The slide of a ratchet drive: an air cylinder moves it 6.8 mm, and a pawl hangs below it. 60 a year, run dry.

Datum: pawl pivot for x and y (y towards the cylinder), rod axis for height.
- Aluminium channel: 16 wide, R3 corners, from −5.5 to +5.5 high. Its end wall at y = 16 stops the return; an adjustable screw on the rod axis stops the advance.
- Channel floor: 2 mm plate with a window 13 wide, R3 corners, y −13.3 to 16.5.
- Rod: 4 mm, with a button 6.6 × 6 centred at y = 8.4. It may be 0.4 off line and is engaged from below.
- Pawl: 5.8 thick, centred at −11, on a 4 × 6 shoulder screw, M3. Heel at y = 5; its lift needs a stop.
- Pawl spring: 3 across, 9.5 long, from y = 4 at x = −3.5.
- Force: 27 N out, 22 N back.

It slides dry in an aluminium channel, so I mill it from brass C360, which needs no coating and cuts cleanly.

The body is 15.9 × 28 × 10.9 mm, 0.1 mm play in the channel, with R3.2 corners that clear the channel's R3. The push acts 11 mm above the pawl, a tipping moment of 0.3 N m; over 28 mm that is 11 N at an end.

A 12 mm keel passes through the floor's window. Behind the pawl it becomes a leg 10 mm thick, from y = 6 to 16. The leg holds the spring in a 3.2 mm pocket, 7.5 mm deep, and stops the pawl's heel after 1 mm. The shoulder screw threads into the underside at the pivot.

A T-slot, open at the top and back, lets the carrier be lifted onto the rod's button from below. Its 4.8 mm neck gives the rod 0.4 mm each side, and 4.5 mm of brass behind the button takes the return pull.

CAD program (CadQuery, mm):

```python
"""Pawl carrier. x and y count from the pawl pivot; z = 0 is the keel's underside there, 8 mm below the rod axis."""

from math import radians, tan
import cadquery as cq

PITCH = {3: 0.5, 4: 0.7, 5: 0.8, 6: 1, 8: 1.25}
DECK_Z = 5  # a common offset of the heights below; only their differences shape this part
TRAY_Z = DECK_Z + 105
BOSS_H = 4
BOSS_Z = TRAY_Z - BOSS_H
RATCHET_T = 3
RATCHET_Z = DECK_Z + 76
INDEX_Z = DECK_Z + 88.5
FRAME_H = 18
FRAME_ROOF = 7
CHANNEL_W = 16
CARRIER_FRONT, CARRIER_BACK, CARRIER_R, CARRIER_PLAY = -12, 16, 3.2, 0.1
KEEL_W, KEEL_FRONT, LEG_FRONT, LEG_H = 12, -6, 6, 6  # the keel passes through the window in the gib, the channel's floor plate; its leg also stops the pawl's lift
BUTTON_D, BUTTON_L, BUTTON_LIP, BUTTON_FLOAT, BUTTON_PLAY = 6.6, 6, 4.5, 0.4, 0.2  # the rod's button floats in the carrier's T-slot
SLOT_HEAD_W, SLOT_R = 10.4, 1.8
SPRING_X = -3.5
SPRING_POCKET_D = 3.2
LEG_POCKET = 7.5
INDEX_ROD_D = 4
RATCHET_MID = RATCHET_Z + RATCHET_T / 2
CARRIER_Z, GIB_Z = RATCHET_MID + LEG_H / 2, BOSS_Z - FRAME_H
PIVOT_TAP = (3, 6, 7.5)


def point(d):
    """Length of a 118 degree drill's point."""
    return d / 2 / tan(radians(59))


def tapped(d, depth, drill_depth):
    """Cutter for a tapped hole, going up from the origin."""
    core = d - PITCH[d]
    return (
        cq.Workplane("XZ")
        .polyline([
            (0, 0),
            (d / 2, 0),
            (d / 2, depth),
            (core / 2, depth),
            (core / 2, drill_depth),
            (0, drill_depth + point(core)),
        ])
        .close()
        .revolve(360, (0, 0, 0), (0, 1, 0))
    )


def slab(width, y0, y1, z0, z1):
    return (
        cq.Workplane("XY", origin=(0, (y0 + y1) / 2, z0))
        .rect(width, y1 - y0)
        .extrude(z1 - z0)
    )


KEEL_H, CARRIER_H = GIB_Z + CARRIER_PLAY / 2 - CARRIER_Z, BOSS_Z - FRAME_ROOF - CARRIER_PLAY / 2 - CARRIER_Z
BUTTON_Y = CARRIER_BACK - BUTTON_LIP - BUTTON_PLAY / 2 - BUTTON_L / 2
SLOT_Z = INDEX_Z - CARRIER_Z - BUTTON_D / 2 - BUTTON_FLOAT


def button_slot():
    """The T-slot, open at the top and the back, by which the carrier is hooked on the rod's button."""
    head_l = BUTTON_L + BUTTON_PLAY
    top = SLOT_Z + CARRIER_H
    head = slab(SLOT_HEAD_W, BUTTON_Y - head_l / 2, BUTTON_Y + head_l / 2, SLOT_Z, top).edges("|Z").fillet(SLOT_R)
    neck = slab(INDEX_ROD_D + 2 * BUTTON_FLOAT, BUTTON_Y, BUTTON_Y + BUTTON_L + BUTTON_LIP, SLOT_Z, top)
    return head.union(neck)


carrier = (
    slab(CHANNEL_W - CARRIER_PLAY, CARRIER_FRONT, CARRIER_BACK, KEEL_H, CARRIER_H)
    .edges("|Z")
    .fillet(CARRIER_R)
)
keel = (
    slab(KEEL_W, KEEL_FRONT, CARRIER_BACK, -LEG_H, KEEL_H)
    .edges("|Z")
    .fillet(CARRIER_R)
    .cut(slab(CHANNEL_W, CARRIER_FRONT, LEG_FRONT, -LEG_H, 0))
)
spring_pocket = (
    cq.Workplane("XZ", origin=(SPRING_X, LEG_FRONT, RATCHET_MID - CARRIER_Z))
    .circle(SPRING_POCKET_D / 2)
    .extrude(-LEG_POCKET)
)

result = (
    carrier.union(keel)
    .cut(button_slot())
    .cut(tapped(*PIVOT_TAP))
    .cut(spring_pocket)
)
```
